Fingers could be drawn in where a felt belt, moving at 300 mm/s, runs round two rollers beside a wall. Close the open strip beside the felt, round both rollers.

Measure x outward from the frame's end, y outward from the machine's middle and z from the floor:
- Felt edge at y 880, wall face at y 926, wall top at z 858. The felt is 4 thick and its top run is at z 860.
- Large roller: diameter 120, at (200, 796). Its rim, diameter 132, reaches out to y 888.
- Small roller: diameter 50, at (70, 689).
- Fixing points, both M5 at y 903: in a top edge at x 5, z 856, and in a panel whose face is at x 11.5, at z 600.
- It must come off for work on the felt.

600 are needed each year, one for each side of the machine.

The gap is 46 mm wide, so the guard is a 44 mm strip that leaves 1 mm on each side. Only its top run lies above the wall, and leaves a slot of just over 6 mm there. The roller's rim is 37 mm behind that slot, and ISO 13857 asks for 20 mm. It follows the felt's own path: over the large roller, down the slope, under the small one and back to the panel.

It is 1.5 mm DC01, laser cut, bent at the foot and rolled round the two curves, then powder coated. The inner radii are 68 and 33 mm, which is roller plus felt plus 4 mm of air. The large roller's rim has a radius of 66 mm, so it still clears by 2 mm.

One screw holds each end. At the top, the strip lies at z 864, so a spacer of 8 mm goes under it. The foot turns down flat against the panel. Both holes are 6.6 mm for M5, which takes up the error of a rolled shape. The strip is symmetrical across its width, so it fits either side.

The part in FreeCAD (millimetres):

```python
"""Nip guard. Here y is measured from the middle of the strip, which lies at y 903 on the machine."""

import math
import FreeCAD as App
import Part
from FreeCAD import Vector

CLEAR = {3: 3.4, 4: 4.5, 5: 5.5, 6: 6.6, 8: 9, 10: 11, 12: 13.5, 14: 15.5}
SKIN = 1.5
FELT_TOP = 860
FELT_T = 4
DECK_TOP = FELT_TOP - FELT_T
BED_FRONT, BED_L = 1830, 2960
BED_REAR = BED_FRONT + BED_L
END_SCREW_ZS = (160, 380, 600)
CORNER_T = 10
NIP_GUARD_W = 44
NIP_GAP = 4
ROLLER_D = 120
ROLLER_Z = DECK_TOP - ROLLER_D / 2
REAR_ROLLER_OUT = 200
HANGER_XS = (590, 1410)
RETURN_D = 50
RETURN_ROLLERS = ((HANGER_XS[0], 570), (HANGER_XS[1], 635), (BED_REAR + 70, 689))
X, Z = Vector(1, 0, 0), Vector(0, 0, 1)


def about(size, middle=0):
    """The span of that size about a middle."""
    return middle - size / 2, middle + size / 2


def prism(span, corners):
    """Draws an outline of corners (x, z, radius) and extrudes it over a span of y."""
    points = [Vector(c[0], span[0], c[1]) for c in corners]
    arcs, ends = [], []
    for i, point in enumerate(points):
        r = corners[i][2]
        if not r:
            arcs.append(None)
            ends.append((point, point))
            continue
        a = (points[i - 1] - point).normalize()
        b = (points[(i + 1) % len(points)] - point).normalize()
        half = a.getAngle(b) / 2
        start = point + a * (r / math.tan(half))
        end = point + b * (r / math.tan(half))
        middle = point + (a + b).normalize() * (r / math.sin(half) - r)
        arcs.append(Part.Arc(start, middle, end).toShape())
        ends.append((start, end))
    edges = []
    for i, arc in enumerate(arcs):
        if arc:
            edges.append(arc)
        edges.append(Part.LineSegment(ends[i][1], ends[(i + 1) % len(ends)][0]).toShape())
    return Part.Face(Part.Wire(edges)).extrude(Vector(0, span[1] - span[0], 0))


def shifted(path, t):
    """A line of corners moved t to its left, each with the way that it turns (1: left)."""
    runs = [Vector(b[0] - a[0], b[1] - a[1], 0).normalize() for a, b in zip(path, path[1:])]
    out = []
    for corner, a, b in zip(path, runs[:1] + runs, runs + runs[-1:]):
        step = Z.cross(a + b) * (t / (1 + a.dot(b)))
        turn = a.cross(b).z
        out.append((corner[0] + step.x, corner[1] + step.y, (turn > 1e-6) - (turn < -1e-6)))
    return out


def folded(span, path, t):
    """Bent sheet that lies to the left of a line of corners (x, z, inner radius); the radius is t if left out."""
    near, far = [], []
    for corner, (u, v, turn) in zip(path, shifted(path, t)):
        r = corner[2] if len(corner) > 2 else t
        near.append((corner[0], corner[1], abs(turn) * (r + t * (turn > 0))))
        far.append((u, v, abs(turn) * (r + t * (turn < 0))))
    return prism(span, near + far[::-1])


(x, z), foot = RETURN_ROLLERS[2], CORNER_T + SKIN
big, small = [d / 2 + FELT_T + NIP_GAP for d in (ROLLER_D, RETURN_D)]
reach = Vector(BED_REAR + REAR_ROLLER_OUT - x, ROLLER_Z - z, 0)
half_slope = math.tan((math.atan2(reach.y, reach.x) - math.asin((big - small) / reach.Length)) / 2)

guard = folded(about(NIP_GUARD_W), [(-CORNER_T / 2, ROLLER_Z + big),
                                    (REAR_ROLLER_OUT + big / half_slope, ROLLER_Z + big, big),
                                    (x - BED_REAR + small * half_slope, z - small, small),
                                    (foot, z - small),
                                    (foot, END_SCREW_ZS[2] - 12)], SKIN)
holes = [
    Part.makeCylinder(CLEAR[6] / 2, SKIN, Vector(CORNER_T / 2, 0, ROLLER_Z + big), Z),
    Part.makeCylinder(CLEAR[6] / 2, SKIN, Vector(foot, 0, END_SCREW_ZS[2]), X),
]

result = guard.cut(holes)
Part.show(result)
```
